We need the closure for a small amber centrifuge tube. It must seal without a separate gasket, lock, and open under one gloved thumb with at most 15 N; shutting may take 35 N.

Take the tube's rim plane and axis as datum. The mouth narrows from 7.36 mm at the rim to a 6.42 mm bead 1.5 mm down, then opens to a 6.50 mm bore at 2.45 mm. The flange is 9.9 mm across and 1.6 mm thick. On one side it has a catch ledge 0.8 mm thick, undercut by 0.5 mm. Outside the mouth, nothing may reach below the flange.

Opposite the ledge, the tube's hinge strip, 2.8 × 0.3 mm and centred 0.6 mm down, ends 8.5 mm out when flat and runs unbroken into your part. It swings 180°.

Shut tubes stand diagonally in a square grid at 12 mm pitch. Hot vapour lifts the closure with 4.3 N at 95 °C; it also sees −80 °C and, open, 121 °C. Yearly need: 20 million.

The hinge has to run on from the tube without a joint, so this is the far end of the tube's own injection moulding, in medical polypropylene. It is moulded flat, plug upward.

A hollow plug with a 0.4 mm wall flares to a 6.62 mm lip, 0.12 mm over the bore. Its 6.35 mm waist clears the bead. The hollow widens toward its end, so the core pin leaves first and the lip can flex out of the steel.

Friction fades when hot, so a hook takes the vapour load. Its barb reaches in 0.2 mm under the ledge, with 0.1 mm of play and a face sloped 8°. Lifting the nose swings it free. A window above the barb lets straight-pull steel form it. The hook stops 1.5 mm below the rim, inside the flange's thickness.

The plan is a diamond with 22° flanks, which clears the caps 12 mm away by 1.1 mm when all lie diagonally. A 0.9 mm plate and a 1.2 mm wide rim carry the thumb's pull, and two lands help stop the cap on the flange.

The part in CadQuery (millimetres):

```python
"""Cap, drawn shut: plug down, hinge folded, hook toward +X. Z is the tube's axis, and the rim plane lies at z = RIM_Z, not at 0."""

import math
import cadquery as cq

RIM_Z = 30.53
BARREL_D = 7.7
FLANGE_D = 9.9
EDGE_R, BLEND_R = 0.4, 0.2
WALL = 0.6
LEDGE_T = 0.8
BORE_D = BARREL_D - 2 * WALL
BEAD_DEPTH, LIP_DEPTH = 1.5, 2.45
CAP_L, CAP_H = 14.47, 1.25
SIDE_ANGLE, NOSE_R, TAIL_R, TOP_R, RAMP_L = 22, 2.2, 3.2, 0.6, 3
PLATE_T, CAP_RIM_W, NOSE_X, FLOOR_R = 0.9, 1.2, 4.9, 0.3  # plate and rims carry the thumb's pull from the solid nose to the plug
LAND_W = 4.8  # a land from plug to rim at each side stops the cap on the flange
DISH_D, DISH_DEPTH = 3.8, 0.15  # thinned centre
PLUG_D, WAIST_D, PLUG_T, PLUG_REACH, PLUG_END_BORE = 6.3, 6.35, 0.4, 2.8, 5.85
SQUEEZE = 0.12
WINDOW_X, WINDOW_L, WINDOW_W, WINDOW_R = 4.3, 2.2, 2.4, 0.6
HOOK_W, HOOK_H, HOOK_R, HOOK_LEAN, CHEEK_X, BACK_X = 3.2, 1.5, 0.7, 20, 5.4, 7
SHUT_OFF, WINDOW_LEAN = 3, 15  # draft of window, hook and the cap's edge
BARB, BARB_W, BARB_NOSE, BARB_SLOPE, BARB_PLAY = 0.2, 1.8, 0.1, 8, 0.1  # as deep a catch as the nose frees without yielding
STRAP_W, WEB_T, LOOP_D = 2.8, 0.3, 1.5
STRAP_T = 0.8
OPEN_PITCH = 17  # tube axis to plug axis as moulded
FLANGE_R = FLANGE_D / 2
CAP_END, TOP_Z = CAP_L / 2, RIM_Z + CAP_H
PLATE_Z = TOP_Z - PLATE_T
LIP_R, PLUG_END_Z = (BORE_D + SQUEEZE) / 2, RIM_Z - PLUG_REACH
PLUG_FLARE = [(PLUG_D / 2, RIM_Z - BLEND_R), (WAIST_D / 2, RIM_Z - BEAD_DEPTH), (LIP_R, RIM_Z - LIP_DEPTH)]
BARB_Z, HOOK_Z = RIM_Z - LEDGE_T - BARB_PLAY, RIM_Z - HOOK_H
FOLD_R = (LOOP_D - WEB_T) / 2  # to the middle of the web, which keeps its length
LOOP_X = -(OPEN_PITCH - math.pi * FOLD_R) / 2
CAP_WEB_Z = RIM_Z + FOLD_R


def tan(angle):
    return math.tan(math.radians(angle))


def arc_middle(start, end, tangent):
    """Middle of the arc that leaves start along the unit tangent and ends at end."""
    dx, dy = end[0] - start[0], end[1] - start[1]
    chord = math.hypot(dx, dy)
    k = 2 * (1 + (dx * tangent[0] + dy * tangent[1]) / chord)
    return (start[0] + (chord * tangent[0] + dx) / k, start[1] + (chord * tangent[1] + dy) / k)


def window():
    """Goes through the cap's nose and on down the inside of the hook; its floor is the barb's holding face."""
    taper, lean = (TOP_Z - HOOK_Z) * tan(SHUT_OFF), (TOP_Z - HOOK_Z) * tan(WINDOW_LEAN)
    low_l = WINDOW_L - taper - lean
    top = cq.Sketch().rect(WINDOW_L, WINDOW_W).vertices().fillet(WINDOW_R).reset()
    low = cq.Sketch().rect(low_l, WINDOW_W - 2 * taper).vertices().fillet(WINDOW_R).reset()
    pocket = (
        cq.Workplane("XY")
        .placeSketch(
            top.moved(cq.Location((WINDOW_X + WINDOW_L / 2, 0, TOP_Z))),
            low.moved(cq.Location((WINDOW_X + taper + low_l / 2, 0, HOOK_Z))),
        )
        .loft(ruled=True)
    )
    below = (
        cq.Workplane("XZ")
        .polyline([
            (0, BARB_Z - FLANGE_R * tan(BARB_SLOPE)),
            (CAP_END, BARB_Z + (CAP_END - FLANGE_R) * tan(BARB_SLOPE)),
            (CAP_END, PLUG_END_Z),
            (0, PLUG_END_Z),
        ])
        .close()
        .extrude(FLANGE_R, both=True)
    )
    return pocket.cut(below)


def plug_inside():
    """The plug's hollow, which widens toward its end, and the cap's thinned centre."""
    wall = [(r - PLUG_T, z) for r, z in PLUG_FLARE[1:]]
    return (
        cq.Workplane("XZ")
        .polyline([(0, PLATE_Z + DISH_DEPTH), (DISH_D / 2, PLATE_Z + DISH_DEPTH), (PLUG_D / 2 - PLUG_T, PLATE_Z), *wall,
                   (PLUG_END_BORE / 2, PLUG_END_Z), (0, PLUG_END_Z)])
        .close()
        .revolve(360, (0, 0, 0), (0, 1, 0))
    )


def hook():
    """Solid as yet: the window hollows it to a back between two cheeks."""
    root, toe, heel = (CHEEK_X, RIM_Z), (CHEEK_X + HOOK_H * tan(SHUT_OFF), HOOK_Z), (BACK_X - HOOK_H * tan(HOOK_LEAN), HOOK_Z)
    block = (
        cq.Workplane("XZ")
        .polyline([root, toe, heel, (BACK_X, RIM_Z), (CHEEK_X, PLATE_Z), (NOSE_X, RIM_Z)])
        .close()
        .extrude(HOOK_W, both=True)
        .edges(cq.selectors.NearestToPointSelector((heel[0], 0, heel[1])))
        .fillet(HOOK_R)
        .edges(cq.selectors.NearestToPointSelector((root[0], 0, root[1])))
        .fillet(EDGE_R)
    )
    low_y = HOOK_W / 2 - HOOK_H * tan(SHUT_OFF)
    top_y = HOOK_W / 2 + CAP_H * tan(SHUT_OFF)
    sides = (
        cq.Workplane("YZ")
        .polyline([(-low_y, HOOK_Z), (low_y, HOOK_Z), (top_y, TOP_Z), (-top_y, TOP_Z)])
        .close()
        .extrude(CAP_L)
    )
    # barb with its lead-in
    tip_x = FLANGE_R - BARB
    barb = (
        cq.Workplane("XZ")
        .polyline([(tip_x, BARB_Z), (tip_x, BARB_Z - BARB_NOSE), (FLANGE_R, HOOK_Z), toe, (toe[0], BARB_Z + BLEND_R)])
        .close()
        .extrude(BARB_W / 2, both=True)
    )
    return block.intersect(sides).union(barb)


def half_web():
    """The web from the cap to its middle."""
    end_x, top, low = EDGE_R - CAP_END, CAP_WEB_Z + WEB_T / 2, CAP_WEB_Z - WEB_T / 2
    outer, inner = (LOOP_X - LOOP_D / 2, RIM_Z), (LOOP_X - LOOP_D / 2 + WEB_T, RIM_Z)
    return (
        cq.Workplane("XZ")
        .moveTo(end_x, top)
        .lineTo(LOOP_X, top)
        .threePointArc(arc_middle((LOOP_X, top), outer, (-1, 0)), outer)
        .lineTo(*inner)
        .threePointArc(arc_middle(inner, (LOOP_X, low), (0, 1)), (LOOP_X, low))
        .lineTo(end_x, low)
        .close()
        .extrude(STRAP_W / 2, both=True)
    )


apex_y = FLANGE_R / math.cos(math.radians(SIDE_ANGLE))
end_y = apex_y - CAP_END * tan(SIDE_ANGLE)
collar_r, root_x, web_top = PLUG_D / 2 + BLEND_R, BLEND_R - CAP_END, CAP_WEB_Z + WEB_T / 2

# rounded diamond, as wide as the flange, with a bowed nose for the thumb
bow_r = CAP_END + FLANGE_R
bow_angle = math.radians(90 - SIDE_ANGLE) - math.acos(FLANGE_R * (1 + math.sin(math.radians(SIDE_ANGLE))) / bow_r)
bow_x, bow_y = bow_r * math.cos(bow_angle) - FLANGE_R, bow_r * math.sin(bow_angle)
plan = (
    cq.Workplane("XY")
    .moveTo(-CAP_END, -end_y)
    .lineTo(0, -apex_y)
    .lineTo(bow_x, -bow_y)
    .threePointArc((CAP_END, 0), (bow_x, bow_y))
    .lineTo(0, apex_y)
    .lineTo(-CAP_END, end_y)
    .close()
    .val()
)
plan = plan.fillet2D(FLANGE_R, [v for v in plan.Vertices() if abs(v.X) < FLANGE_R])
plan = plan.fillet2D(NOSE_R, [v for v in plan.Vertices() if v.X > FLANGE_R and abs(v.Y) > STRAP_W / 2])
plan = plan.fillet2D(TAIL_R, [v for v in plan.Vertices() if v.X < -FLANGE_R])

edge_plan = plan.translate(cq.Vector(0, 0, CAP_WEB_Z))
skirt = cq.Workplane("XY").add(edge_plan).toPending().extrude(-FOLD_R, taper=SHUT_OFF)
cap = (
    cq.Workplane("XY")
    .add(edge_plan)
    .toPending()
    .extrude(TOP_Z - CAP_WEB_Z)
    .faces(">Z")
    .edges()
    .fillet(TOP_R)
    .union(skirt)
)

# top and underside fall away to the web
ramp_start, ramp_end = (RAMP_L - CAP_END, TOP_Z), (root_x, web_top)
ramps = (
    cq.Workplane("XZ")
    .moveTo(*ramp_start)
    .threePointArc(arc_middle(ramp_start, ramp_end, (-1, 0)), ramp_end)
    .lineTo(LOOP_X, web_top)
    .lineTo(LOOP_X, TOP_Z)
    .close()
    .polyline([(root_x, web_top - WEB_T), (LOOP_X, web_top - WEB_T), (LOOP_X, RIM_Z), (STRAP_T - CAP_END, RIM_Z)])
    .close()
    .extrude(FLANGE_R, both=True)
)
cap = cap.cut(ramps)

# hollow underside, which leaves the rim, the two lands and the solid nose
lands = cq.Workplane("XY", origin=(0, 0, RIM_Z)).box(LAND_W, FLANGE_D, 2 * CAP_H)
nose = cq.Workplane("XY", origin=(NOSE_X, 0, RIM_Z)).box(CAP_L, FLANGE_D, 2 * CAP_H, centered=(False, True, True))
hollow = (
    cq.Workplane("XY")
    .add(plan.translate(cq.Vector(0, 0, RIM_Z)))
    .toPending()
    .offset2D(-CAP_RIM_W)
    .extrude(CAP_H - PLATE_T)
    .cut(lands)
    .cut(nose)
    .edges("|Z")
    .filter(lambda e: round(abs(e.Center().x), 2) in (LAND_W / 2, NOSE_X))
    .fillet(EDGE_R)
    .faces(">Z")
    .edges()
    .fillet(FLOOR_R)
)
cap = cap.cut(hollow)

# plug with its lip and rounded lead-in
plug_end = (LIP_R - PLUG_T / 2, PLUG_END_Z)
plug = (
    cq.Workplane("XZ")
    .moveTo(*PLUG_FLARE[-1])
    .threePointArc(arc_middle(PLUG_FLARE[-1], plug_end, (0, -1)), plug_end)
    .lineTo(0, PLUG_END_Z)
    .lineTo(0, PLATE_Z)
    .lineTo(collar_r + BLEND_R, PLATE_Z)
    .lineTo(collar_r, RIM_Z)
    .lineTo(*PLUG_FLARE[0])
    .lineTo(*PLUG_FLARE[1])
    .close()
    .revolve(360, (0, 0, 0), (0, 1, 0))
)

result = cap.union(plug).cut(plug_inside()).union(hook()).cut(window()).union(half_web())
```
